We need a guide that holds the lower bush of a valve stem, deep inside a bellows that must carry no side load. The stem is 30 mm thick and slides 135 mm.

Datum is the top face of the aluminium bonnet, with the valve shut.
- The bonnet's bore is 60 H7 and runs from 0 to -23 mm. The guide goes in from above.
- The cylinder base lies on the bonnet. Its recess, 70 H8 and 6.2 mm deep, must be centred by the guide.
- The bush is steel-backed, 34 mm outside, 30 mm bore and 30 mm long.
- The stem's upper bearing, on the piston, is centred at +59 mm. The disc's sealing face is at -371 mm. Bush and upper bearing must stand at least as far apart as the disc overhangs the bush.
- When open, the disc's boss rises to -198 mm.

The valve stands upright, so only stray side forces act. The guide works in air at up to 90 °C. Quantity: 120 a year.

The position of the bush decides the length. I end the guide at -176 mm, which puts the bush's centre at -161 mm. The bearings are then 220 mm apart and the disc overhangs by 210 mm. The open disc's boss still stays 22 mm away.

It is turned from 6061-T6 bar. Being aluminium like the bonnet, it grows with it, and the shrink fit of 60.06 mm in the 60 mm bore keeps its grip at 90 °C. The tube below is 56 mm, so it drops freely through the bonnet before the seat grips.

A collar of 69.97 mm centres the base. It is 6 mm thick in the 6.2 mm recess, so the base rests on the bonnet and still shuts the guide in.

The steel bush grows less than its housing: 34 × 11e-6 × 70 = 0.026 mm. I therefore bore the housing up to 0.025 mm under 34. Above the bush the bore is 32 mm, so the stem touches only the bush.

CAD program (FreeCAD, mm):

```python
"""Stem guide."""

import FreeCAD as App
import Part
from FreeCAD import Vector

EDGE = 0.5
PILOT_PLAY = 0.03
BONNET_T = 20
BONNET_SPIGOT_H = 3  # centres the bellows plate
GUIDE_D, GUIDE_BORE, GUIDE_L = 56, 32, 176  # it reaches down inside the bellows
GUIDE_SEAT_D = 60
GUIDE_PRESS = 0.06
COLLAR_D = 70
COLLAR_T = 6
BUSH_D, BUSH_L = 34, 30  # housing M7, to keep its grip in warm aluminium


def disc(diameter, z, height):
    """A disc, from z upward."""
    return Part.makeCylinder(diameter / 2, height, Vector(0, 0, z))


def rims(piece, *places):
    """The circular edges at the given (diameter, z)."""
    return [edge for edge in piece.Edges if isinstance(edge.Curve, Part.Circle) for d, z in places
            if abs(edge.Curve.Radius - d / 2) < 0.01 and (edge.Curve.Center - Vector(0, 0, z)).Length < 0.01]


# Shrunk into the bonnet; its collar centres the cylinder base, which shuts it in
seat, collar = GUIDE_SEAT_D + GUIDE_PRESS, COLLAR_D - PILOT_PLAY
seat_l = BONNET_T + BONNET_SPIGOT_H
guide = disc(GUIDE_D, -GUIDE_L, GUIDE_L)
guide = guide.fuse(disc(seat, -seat_l, seat_l))
guide = guide.fuse(disc(collar, 0, COLLAR_T)).removeSplitter()
guide = guide.cut(disc(GUIDE_BORE, -GUIDE_L, GUIDE_L + COLLAR_T))
guide = guide.cut(disc(BUSH_D, -GUIDE_L, BUSH_L))
guide = guide.makeChamfer(
    EDGE, rims(guide, (GUIDE_D, -GUIDE_L), (BUSH_D, -GUIDE_L), (seat, -seat_l), (collar, COLLAR_T)))

result = guide
Part.show(result)
```
